A small roller chain drives the brush of a washing robot, and its cover needs an outer face. A rolled sheet band, 1.5 mm thick, will follow the edge of whatever outline you draw and be welded to it, flush outside.

Datum is the front sprocket's axis, 48 mm above the glass; positions are (rearward, up). The rear sprocket is at (148, 3). A tensioning sprocket starts at (55, 34) and rises to (55, 48) as the chain wears. Round all three, the chain reaches out to a radius of 20.2 mm. Its lower run is set to sag 3 mm, and it is greased.

Two tapped posts that hold the cover will be welded to the inside at (82, -4) and (82, 16). The outside gets knocked by panel frames and must stay within 30 mm below the datum. Spray and grit must keep out. 200 covers a year.

The cover has to clear the chain in every setting, so I draw the outline round the tensioner's highest position, not its first one. It is a rounded triangle, a band of 26.5 mm radius about the three sprockets. Large equal curves are also easy to roll the edge strip to.

The chain sags below but not above, so I set the whole outline 1.5 mm lower than the sprockets. Inside the 1.5 mm band that leaves 25 + 1.5 - 20.2 = 6.3 mm under the lower run and 3.3 mm above the chain. The lowest point is 28 mm below the datum, inside the 30 mm allowed.

The face is flat 5052 sheet, 1.5 mm like the band, so both take the same weld heat. It is laser-cut, and coated once the band is on. It has no holes. The posts are welded to the inside, which leaves nothing for spray to enter or a panel frame to catch.

The model, in build123d:

```python
"""Case face. x is rearward and y up from the glass, as in the brief, but the origin is the robot's: the brief's datum, the front sprocket's axis, is ROLLER at (-488, 48). The outside is at z = 0."""

from math import acos, atan2, cos, hypot, pi, sin
from build123d import *

HOOD_T = 1.5
ROLLER = (-488, 48)
MOTOR_AT = (-340, 51)
TENSIONER = (-433, 82)
TENSION_SLOT = [(TENSIONER[0], TENSIONER[1] + rise) for rise in (-1, 14)]  # the idler rises in it, and takes up 13.6 of chain, or 3.3% of wear
CASE_R = 26.5
CASE_DROP = 1.5


def upright(edges):
    face = Face(Wire(edges))
    return face if face.normal_at().Z > 0 else -face


def belted(circles):
    """The face inside a band laid anticlockwise round circles (x, y, radius)."""
    ways = [atan2(b[1] - a[1], b[0] - a[0]) - acos((a[2] - b[2]) / hypot(b[0] - a[0], b[1] - a[1])) for a, b in zip(circles, circles[1:] + circles[:1])]
    on = lambda c, angle: Vector(c[0] + c[2] * cos(angle), c[1] + c[2] * sin(angle))
    edges = []
    for k, circle in enumerate(circles):
        wrap = (ways[k] - ways[k - 1]) % (2 * pi)
        edges.append(Edge.make_three_point_arc(*(on(circle, ways[k - 1] + wrap * share) for share in (0, 0.5, 1))))
        edges.append(Edge.make_line(on(circle, ways[k]), on(circles[(k + 1) % len(circles)], ways[k])))
    return upright(edges)


def slab(face, start, end, plane=Plane.XY, mode=Mode.ADD):
    """Extrudes a face that is drawn on plane from one level to another."""
    extrude(plane.offset(start) * face, end - start, dir=plane.z_dir, mode=mode)


def case_outline(inset=0):
    return belted([(y, z - CASE_DROP, CASE_R - inset) for y, z in (ROLLER, MOTOR_AT, TENSION_SLOT[1])])


with BuildPart() as face:
    slab(case_outline(), 0, HOOD_T)

result = face.part
```
